Behind the sloping tubes of a pool cleaner runs a strap that fends off walls, serves as a handle and stops the cleaner from falling on its back. Positions are (back, up) from the centre of its foot on the floor. Each end goes into a bracket of three hoops, 3.4 mm thick and 11 mm apart, whose slots slope at 48°: about 25.8 x 5.9 mm in the first hoop and 20.4 mm wide in the other two, narrowing to 5.4 mm in height. The middle hoops are at (86, 62) and (414, 432). The cleaner tips over an edge at (210, 0), and the strap must catch it before 46°. A weight holder slides on over one end; its 4.1 mm peg may also be locked lower down, at 219 mm back. A 100 N pull by hand puts 86 N of tension in the strap. It mustn't mark vinyl; 40,000 are made a year.

The catch angle sets the bow. From the lower bracket the strap rises to a knee, dips to about 74 mm above the floor near 200 mm back, climbs at 22.5° and turns up round a 90 mm radius. Laid over the tipping edge, that bend touches the floor at about 43°.

TPU is soft on the liner, springy enough to snap in and tough enough to pull. The strap is injection moulded on edge, in its bow, 25.5 x 5.2 mm.

At each end a notch in both edges leaves a neck 20 mm wide for the middle hoop, with an arrowhead beyond it. An eye 11 mm wide lets the two barbs pinch together on the way in. The neck then has 9 x 5.2 = 47 mm² left, and 86 N gives 1.8 MPa. No part of the ends is wider or thicker than the rest, so the weight holder slides over them. A 4.5 mm hole takes its peg at the lower place.

CAD program (build123d, mm):

```python
"""Bumper strap."""

import functools
import math
from build123d import *

DRAFT = 0.7
SLOPE = 48
APEX = (0, 75, 127)
HEAD_S = 436
HOOP_T = 3.4
HOOP_PITCH = 11
BODY_HOOP_S, BODY_STRAP_B = -52, 52
HEAD_HOOP_Z, HEAD_STRAP_B = 6, 47.8
STRAP_W = 25.5
STRAP_T = 5.2
STRAP_EDGE = 1
WAIST_W, WAIST_L = 20, HOOP_T + 0.8           # the middle hoop lies in a notch in each edge, between two solid shoulders
BARB_L, BARB_LAND, BARB_TIP_W = 14, 1, 17     # the arrowhead beyond it
EYE_W, EYE_ALONG = 11, (-14, 9)               # lets the two barbs be pinched together
STRAP_HOLE_D, STRAP_HOLE_Y = 4.5, 219
STRAP_KNEE_S, STRAP_KNEE_R, STRAP_NECK_S, STRAP_NECK_R = -19, 8, 399, 105
STRAP_SAG, STRAP_SAG_R = (222, 73), 130
STRAP_BOW_Y, STRAP_BOW_R = 378, 90
HOLDER_SLOPE = 22.5


def sin(degrees):
    return math.sin(math.radians(degrees))


def cos(degrees):
    return math.cos(math.radians(degrees))


def tan(degrees):
    return math.tan(math.radians(degrees))


def leaning(origin, slope):
    """A plane whose x runs across the cleaner and whose z rises rearward at that slope."""
    return Plane(origin=origin, x_dir=(1, 0, 0), z_dir=(0, cos(slope), sin(slope)))


STEM = leaning(APEX, SLOPE)


def on_stem(b, s):
    return STEM.from_local_coords((0, b, s))


def outline(points, plane=Plane.XY):
    """A face on the plane, bounded by straight lines."""
    with BuildSketch(plane) as sketch:
        with BuildLine():
            Polyline(points, close=True)
        make_face()
    return sketch.sketch


def drafted(face, way, depth, taper=DRAFT):
    """A face extruded that way, its sides leaning in by the taper."""
    with BuildPart() as solid:
        extrude(face, depth, dir=way)
        if taper:
            draft([f for f in faces() if abs(f.normal_at().dot(Vector(way))) < 0.01], Plane(face.face().center(), z_dir=way), taper)
    return solid.part


STRAP_LOW_S = BODY_HOOP_S + HOOP_PITCH - HOOP_T / 2
STRAP_HIGH_S = HEAD_S + HEAD_HOOP_Z + HOOP_PITCH + HOOP_T / 2
TAILS = [Plane(origin=on_stem(b, s), x_dir=(-way, 0, 0), z_dir=STEM.y_dir) for b, s, way in ((BODY_STRAP_B, STRAP_LOW_S, -1), (HEAD_STRAP_B, STRAP_HIGH_S, 1))]


def strap_corners():
    """(y, z) of each corner of the strap's middle line, as it is bowed between its brackets."""
    side = lambda b, s: Vector(on_stem(b, s).Y, on_stem(b, s).Z)
    bow = Vector(STRAP_BOW_Y, STRAP_SAG[1] + (STRAP_BOW_Y - STRAP_SAG[0]) * tan(HOLDER_SLOPE))
    return [side(BODY_STRAP_B, STRAP_LOW_S - BARB_L), side(BODY_STRAP_B, STRAP_KNEE_S), Vector(STRAP_SAG), bow, side(HEAD_STRAP_B, STRAP_NECK_S), side(HEAD_STRAP_B, STRAP_HIGH_S + BARB_L)]


def strap_section(x, thinner):
    """The strap seen from the side at x, each face so much further in."""
    corners, bends = strap_corners(), (0, STRAP_KNEE_R, STRAP_SAG_R, STRAP_BOW_R, STRAP_NECK_R, 0)
    ways = [(b - a).normalized() for a, b in zip(corners, corners[1:])]
    turns = list(zip([ways[0], *ways], [*ways, ways[-1]]))
    with BuildSketch(Plane.YZ.offset(x)) as sketch:
        with BuildLine():
            ends = []
            for out in (STRAP_T / 2 - thinner, thinner - STRAP_T / 2):
                points, radii = [], []
                for at, radius, (a, b) in zip(corners, bends, turns):
                    mean = (a + b).normalized()
                    points.append(at + Vector(-mean.Y, mean.X) * (out / mean.dot(a)))
                    radii.append(radius - out * math.copysign(1, a.cross(b).Z))
                points[0], points[-1] = points[0] + ways[0] * thinner, points[-1] - ways[-1] * thinner
                FilletPolyline(points, radius=radii[1:-1])
                ends.append((points[0], points[-1]))
            Line(ends[0][0], ends[1][0])
            Line(ends[0][1], ends[1][1])
        make_face()
    return sketch.sketch


@functools.cache
def strap_half():
    half = STRAP_W / 2
    lean = half * tan(DRAFT)
    with BuildPart() as side:
        loft([strap_section(0, 0), strap_section(half - STRAP_EDGE, lean), strap_section(half, lean + STRAP_EDGE)], ruled=True)
    return side.part


def strap_hole(length=2 * STRAP_T):
    with BuildPart() as pin:
        with Locations((0, STRAP_HOLE_Y, STRAP_SAG[1])):
            Cone(STRAP_HOLE_D / 2 + length * tan(0.6), STRAP_HOLE_D / 2 - length * tan(0.6), 2 * length)
    return pin.part


def strap_eye(tail, reach=20):
    """The slot between the barbs of one end, cored upright: from below at the lower end, from above at the upper"""
    way = math.copysign(1, tail.y_dir.Z)
    middle = tail.from_local_coords((0, sum(EYE_ALONG) / 2, 0))
    with BuildSketch(Plane.XY.offset(middle.Z - way * 15)) as eye:
        with Locations((0, middle.Y)):
            RectangleRounded(EYE_W - 0.3, (EYE_ALONG[1] - EYE_ALONG[0]) * cos(SLOPE), 2)
    return drafted(eye.sketch, (0, 0, way), 15 + reach, -0.6)


@functools.cache
def strap_outside():
    """The strap before its hole and eyes are cored. No part of its ends is wider or thicker than the rest, so the weight's holder slides over them."""
    edge, waist, tip = STRAP_W / 2, WAIST_W / 2, BARB_TIP_W / 2
    with BuildPart() as trim:
        notch = [(edge + 1, 0.05 - WAIST_L), (waist, 0.1 - WAIST_L), (waist, -0.05), (edge + 1, 0)]
        point = [(edge + 1, BARB_LAND), (edge, BARB_LAND), (waist - 0.1, HOOP_PITCH - HOOP_T), (tip, BARB_L), (tip, BARB_L + 1), (edge + 1, BARB_L + 1)]
        for corners in (notch, point):
            extrude(outline(corners), STRAP_T, both=True)
        mirror(about=Plane.YZ)
    with BuildPart() as strap:
        add([strap_half(), strap_half().mirror(Plane.YZ)])
        add([tail * trim.part for tail in TAILS], mode=Mode.SUBTRACT)
    return strap.part


with BuildPart() as strap:
    add(strap_outside())
    add([strap_hole(), *map(strap_eye, TAILS)], mode=Mode.SUBTRACT)

result = strap.part
```
